At the front of each track of a crawler carrier, a wheel turns the chain round and keeps it tight; 120 are needed a year. The chain has 125 mm pitch. Its rails lie 38 mm inside the pins and between 28 and 74 mm either side of the middle, with a free gap of 56 mm between the inner links. The wheel's axis is 248 mm above the pins of the ground run. It turns on a fixed 50 mm shaft, on two flanged bushes 55 mm outside and 35 long, in an oil bath. A face seal at each end needs a seat 90 mm across and 9 deep. The frame's slot is 136 mm wide, and the shaft's bearing blocks stand 156 mm apart. The chain loads the wheel with up to 75 kN, in mud and rock.

Cut from solid, the wheel would start as a blank of about 130 kg, more than half of it turned to chips. At 120 a year a pattern pays, so it is sand cast in 42CrMo4, and treads, flange, hub faces and bores are machined.

The tread radius is 192 mm. Its lowest point then stands 18 mm above the rails of the ground run, so on a flat floor the rollers carry the machine. The rim is 124 mm wide and passes the slot with 6 mm a side. A middle flange 46 mm wide guides the chain with 5 mm of play to each inner link. The treads are induction hardened.

A 22 mm web with six 52 mm holes joins rim and hub. The hub is 112 mm across, which leaves 11 mm of wall round the seal seats. A core forms a 68 mm oil room between the bushes. The bushes see 75,000 / (2 × 50 × 35) = 21 MPa. Six small holes screw the casting to the milling plate.

The model, in CadQuery:

```python
"""Idler."""

import math
import cadquery as cq

CAST_DRAFT, WEB_FILLET = 2, 2
HOLD_HOLE = 6.6
IDLER_HOLD = (140, 6, 30)
BUSH_OD = 55
SEAL_SEAT = 90
SEAL_W = 9
IDLER_R = 192
IDLER_W = 124
IDLER_FLANGE_R, IDLER_FLANGE_W, IDLER_RIM_R, IDLER_WEB = 207, 46, 162, 22
IDLER_HOLES, IDLER_HOLE_D, IDLER_HOLE_R = 6, 52, 120
IDLER_HUB_D = 112
IDLER_HUB_L = 116
OIL_ROOM_D = 68
OIL_ROOM_L = 30


def tan(angle):
    return math.tan(math.radians(angle))


def outline(points):
    """A closed sketch through points; a point with a third number has its corner rounded so."""
    corners = [p[:2] for p in points]
    sketch = cq.Sketch().polygon([*corners, corners[0]])
    for x, y, r in (p for p in points if len(p) > 2):
        sketch = sketch.reset().vertices(cq.selectors.NearestToPointSelector((x, y, 0))).fillet(r)
    return sketch.reset()


def turned(points):
    """The body of revolution about z of a half section (r, z)."""
    return cq.Workplane("XZ").placeSketch(outline(points)).revolve(360, (0, 0, 0), (0, 1, 0))


def both_ends(half):
    """A section that is alike on both sides of z = 0, from its upper half."""
    return [*half, *[(p[0], -p[1], *p[2:]) for p in half[::-1] if p[1]]]


def idler_casting():
    """Hub, web and rim."""
    hub, tread, flange, lean = IDLER_HUB_L / 2, IDLER_W / 2, IDLER_FLANGE_W / 2, tan(CAST_DRAFT)
    body = turned(both_ends([
        (0, hub),
        (IDLER_HUB_D / 2, hub),
        (IDLER_HUB_D / 2 + 4, IDLER_WEB / 2, 10),
        (IDLER_RIM_R - 4, IDLER_WEB / 2, 10),
        (IDLER_RIM_R + 4, tread, 4),
        (IDLER_R, tread),
        (IDLER_R, flange, WEB_FILLET),
        (IDLER_FLANGE_R - 2, flange),
        (IDLER_FLANGE_R, flange - 2),
        (IDLER_FLANGE_R, 0),
    ]))
    hole = turned(both_ends([(0, IDLER_WEB), (IDLER_HOLE_D / 2 + IDLER_WEB * lean, IDLER_WEB), (IDLER_HOLE_D / 2, 0)])).val()
    holes = cq.Workplane("XY").polarArray(IDLER_HOLE_R, 0, 360, IDLER_HOLES).eachpoint(lambda loc: hole.moved(loc))
    return body.cut(holes)


def hub_bore(length):
    """From the inside out, the seats of a bush and a seal at a hub's upper end, each with a lead-in."""
    end, floor = length / 2, length / 2 - SEAL_W
    return [(BUSH_OD / 2, floor - 1), (BUSH_OD / 2 + 1, floor), (SEAL_SEAT / 2, floor), (SEAL_SEAT / 2, end - 1), (SEAL_SEAT / 2 + 1, end)]


def oil_room(d):
    """The cored chamber between the idler's bushes, from a bore of d."""
    return [(d / 2, (OIL_ROOM_L - d + BUSH_OD) / 2), (OIL_ROOM_D / 2, (OIL_ROOM_L - OIL_ROOM_D + BUSH_OD) / 2, 4)]


casting = idler_casting()
bore = turned(both_ends([(0, IDLER_HUB_L / 2), *hub_bore(IDLER_HUB_L)[::-1], *oil_room(BUSH_OD)]))
hold_r, hold_count, hold_start = IDLER_HOLD
hold_holes = (
    cq.Workplane("XY")
    .polarArray(hold_r, hold_start, 360, hold_count)
    .circle(HOLD_HOLE / 2)
    .extrude(IDLER_WEB, both=True)
)
idler = casting.cut(bore).cut(hold_holes)

result = idler
```
